- A guard across the end of a carrier's deck, to stop a load from sliding off. Hands grip it and ropes are tied to it.
- Stands on two steel feet, 6 mm thick on the deck, centred 337 mm to each side of the middle. Datum: the deck's surface, midway between the feet.
- Leg axes lie 16 mm inside the deck's edge.
- Its top must be at least 120 mm above the deck.
- The side guards' tubes begin 370 mm from the middle.
- Load: 1,200 N outward, level, at the top.
- Outdoors all year.
- Two per carrier, 600 a year.

Hands and ropes want a round bar without ends or corners, so the guard is a single tube bent twice into a hoop. There is no weld between legs and top.

The tube is S235, 27 mm across with a 2 mm wall. With the pull at the middle, each leg takes 600 N at 126 mm above its foot, which is 76 N m on a section modulus of 915 mm³, or 83 MPa. A rope tied beside a bend puts nearly all 1,200 N on one leg, which is up to 151 N m, or 165 MPa. The leg holds, with less room for a knock. The foot under it takes double too, and has to be sized for that.

A rope that pulls 1,200 N at the middle of the top bar bends it with 1,200 × 674 / 4, or 202 N m, if its ends are free to turn. That is 221 MPa, and S235 yields at 235 MPa. Stiff legs and feet resist the turning and bring it down to about 150 MPa. The bar holds, but a knock on top of a full pull at the middle may bend it.

The legs are 674 mm apart on their axes and end square on the feet, where they are welded. Both bends have a 55 mm radius on the centre line, so one die makes them. The top bar's axis is 132 mm above the deck and its upper side 145 mm. The hoop is 701 mm wide over all and clears the side guards by 20 mm at each end.

The part in FreeCAD (millimetres):

```python
"""End rail. The origin lies midway between the legs, on top of the feet, 6 mm above the deck; Z points up."""

import math

import FreeCAD as App
import Part
from FreeCAD import Vector

RAIL_D = 27
RAIL_WALL = 2
RAIL_BEND = 55
END_RAIL_SPAN, END_RAIL_H = 674, 132  # centre line, above the deck
FOOT_T = 6


def rail(span, height):
    top = height - FOOT_T
    x = span / 2
    bend_x = x - RAIL_BEND
    bend_z = top - RAIL_BEND
    d = RAIL_BEND * math.sqrt(0.5)

    left_foot = Vector(-x, 0, 0)
    left_low = Vector(-x, 0, bend_z)
    left_mid = Vector(-bend_x - d, 0, bend_z + d)
    left_high = Vector(-bend_x, 0, top)
    right_high = Vector(bend_x, 0, top)
    right_mid = Vector(bend_x + d, 0, bend_z + d)
    right_low = Vector(x, 0, bend_z)
    right_foot = Vector(x, 0, 0)

    path = Part.Wire([
        Part.LineSegment(left_foot, left_low).toShape(),
        Part.Arc(left_low, left_mid, left_high).toShape(),
        Part.LineSegment(left_high, right_high).toShape(),
        Part.Arc(right_high, right_mid, right_low).toShape(),
        Part.LineSegment(right_low, right_foot).toShape(),
    ])

    def sweep(radius):
        profile = Part.Wire([Part.makeCircle(radius, left_foot, Vector(0, 0, 1))])
        return path.makePipeShell([profile], True, False)

    return sweep(RAIL_D / 2).cut(sweep(RAIL_D / 2 - RAIL_WALL))


def make_end_rail():
    return rail(END_RAIL_SPAN, END_RAIL_H)


result = make_end_rail()
Part.show(result)
```
